Closes the underside of a robot elbow's hub and keeps the reducer's grease in.

- Mates with a ring face, 161 mm inside and 186 mm outside with 0.8 mm chamfers, through a rubber gasket that is 1.2 mm thick when tightened.
- Six M5 button screws on a 174 mm circle, evenly spaced, the first at 15° from the forearm's line.
- Grease is pumped in by hand through the hub's side and leaves by an open port higher up, so little pressure builds.
- Nothing turns or passes within 100 mm below it.
- Visible from below; the arm is painted.
- Comes off for service of the reducer.
- 60 a year.

The lid carries no load beyond a little grease pressure and the gasket's push, so a flat disc does it. It is laser-cut from 3 mm S235, holes included, and painted with the arm.

The screws stand 87 mm apart. The plate has to press the gasket between them too, and that asks for stiffness rather than strength; 3 mm gives it without a folded or turned rim.

The diameter is 186 mm, flush with the hub, so no edge catches dust or sleeves. The six 5.5 mm holes follow the hub's threads and give the M5 screws a quarter of a millimetre all round. There is no centring step: the screws place the lid well enough for a face seal.

The model, in CadQuery:

```python
"""Elbow lid."""

import cadquery as cq

CLEAR = {3: 3.4, 4: 4.5, 5: 5.5, 6: 6.6, 8: 9, 10: 11, 12: 13.5, 16: 17.5}
HUB_D = 186
LID_T = 3
LID_CIRCLE = 174
LID_TURN = 15

result = (
    cq.Workplane("XY")
    .circle(HUB_D / 2)
    .extrude(LID_T)
    .faces(">Z")
    .workplane(origin=(0, 0, LID_T))
    .polarArray(LID_CIRCLE / 2, LID_TURN, 360, 6)
    .hole(CLEAR[5])
)
```
